At the bow of a survey boat's frame, a short vertical post carries an antenna mast. Two bars hold the post near its top. Design the port strut that holds its lower end.

Datum: the centre of the strut's landing on the post.

- The post's side face is vertical, faces port and is 25 mm wide. It ends 13 mm below the datum.
- The strut runs to a leg of the frame. It lands 244 mm to port, 144 mm aft and 42 mm down, on a flat face 40 mm wide that looks forward, inboard and up: 42 degrees inboard of dead ahead in plan, and tipped 21 degrees up.
- The bars are 55 mm above the datum.
- 100 N fore or aft on the antenna, 459 mm above the bars, is shared with a matching strut to starboard.
- Post and leg are aluminium; the frame is coated after joining.
- Wet and salty. 20 a year.

About the bars, the antenna's push needs 100 × 459 / 55 = 835 N at the post's lower end, or 417 N from each strut. The strut runs only half fore and aft, so its axial force is about 830 N.

That is light work for aluminium tube: 20 × 20 mm with 2 mm walls has about 140 mm², so the stress is 6 MPa. The narrow post settles the size. The tube meets it at an angle of 31 degrees in plan, which spreads 20 mm to 23 mm on the 25 mm face. A 25 mm tube would spread to 29 mm and overhang the weld.

The piece is sawn from 6063 stock, 286 mm along its axis, with one mitre 32 degrees from square for the post and one 21 degrees from square for the leg. It is welded at both ends. A 4 mm hole in the underside, 12 mm from the leg, vents the closed tube and drains its lower end. The tube falls 42 mm in 286 mm, so below the hole's edge 10 × 42 / 286 = 1.5 mm of salt water stays. With the hole 40 mm from the leg, 5.6 mm would stand against the weld. At 12 mm there is still 7 mm of wall between hole and leg, enough for the weld.

The part in CadQuery (millimetres):

```python
"""Brace port. Places are in the boat's coordinates: +x to port, +y aft, heights from the water line.
The tube itself is drawn from the brief's datum along its own z, with y toward up."""

from math import cos, radians, sin, tan
import cadquery as cq

PLATFORM_Z = 160
PLATE_T = 3
BEND_X = 129
SLOPE = 30
TUBE_WALL, TUBE_R, BEAM, BAR = 2, 2, (20, 40), (20, 20)
LEGS = {"fore": (-63, -1.21)}  # head, splay
POST, POST_Y = (60, 25), -411
BRACE_Z, BRACE_X = 92, 280
UP = cq.Vector(0, 0, 1)
VENT_HOLE, VENT_AT = 4, 12  # the vent is close to the leg, to drain the tube's lower end
SPARE = 20  # length at each end of the tube that the mitre cuts take off


def on_wing(x, y, depth=0):
    """The wing's top face at a place seen from above; the plane's x runs down the slope."""
    s, c = sin(radians(SLOPE)), cos(radians(SLOPE))
    normal = cq.Vector(s, 0, c)
    top = cq.Vector(x, y, PLATFORM_Z - (x - BEND_X) * tan(radians(SLOPE)))
    return cq.Plane(top - normal * depth, xDir=(c, 0, -s), normal=normal)


# The brace lands on the forward side of the fore leg
head, splay = LEGS["fore"]
wing = on_wing(BEND_X, head, PLATE_T + BEAM[1] / 2)
leg_way = cq.Vector(1, splay, -tan(radians(SLOPE)))
forward = leg_way.cross(wing.zDir).normalized()
landing = wing.origin + leg_way * (BRACE_X - wing.origin.x) + forward * (BEAM[0] / 2)

start = cq.Vector(POST[0] / 2, POST_Y, BRACE_Z)
length = (landing - start).Length
along = (landing - start).normalized()
frame = cq.Plane(start, xDir=UP.cross(along), normal=along)


def own(v):
    """A direction in the tube's own frame, turned toward its far end."""
    x, y, z = v.dot(frame.xDir), v.dot(frame.yDir), v.dot(frame.zDir)
    return cq.Vector(x / z, y / z, 1)


w, h = BAR
tube = (
    cq.Workplane("XY", origin=(0, 0, -SPARE))
    .rect(w, h)
    .extrude(length + 2 * SPARE)
    .edges("|Z")
    .fillet(TUBE_R)
)
bore = (
    cq.Workplane("XY", origin=(0, 0, -SPARE))
    .rect(w - 2 * TUBE_WALL, h - 2 * TUBE_WALL)
    .extrude(length + 2 * SPARE)
)

# Mitres against the post and the leg
post_cut = (
    cq.Workplane(cq.Plane((0, 0, 0), normal=own(cq.Vector(1, 0, 0))))
    .rect(100, 100)
    .extrude(-100)
)
leg_cut = (
    cq.Workplane(cq.Plane((0, 0, length), normal=own(forward)))
    .rect(100, 100)
    .extrude(100)
)

vent = cq.Workplane("XZ", origin=(0, 0, length - VENT_AT)).circle(VENT_HOLE / 2).extrude(h)

result = tube.cut(bore).cut(post_cut).cut(leg_cut).cut(vent)
```
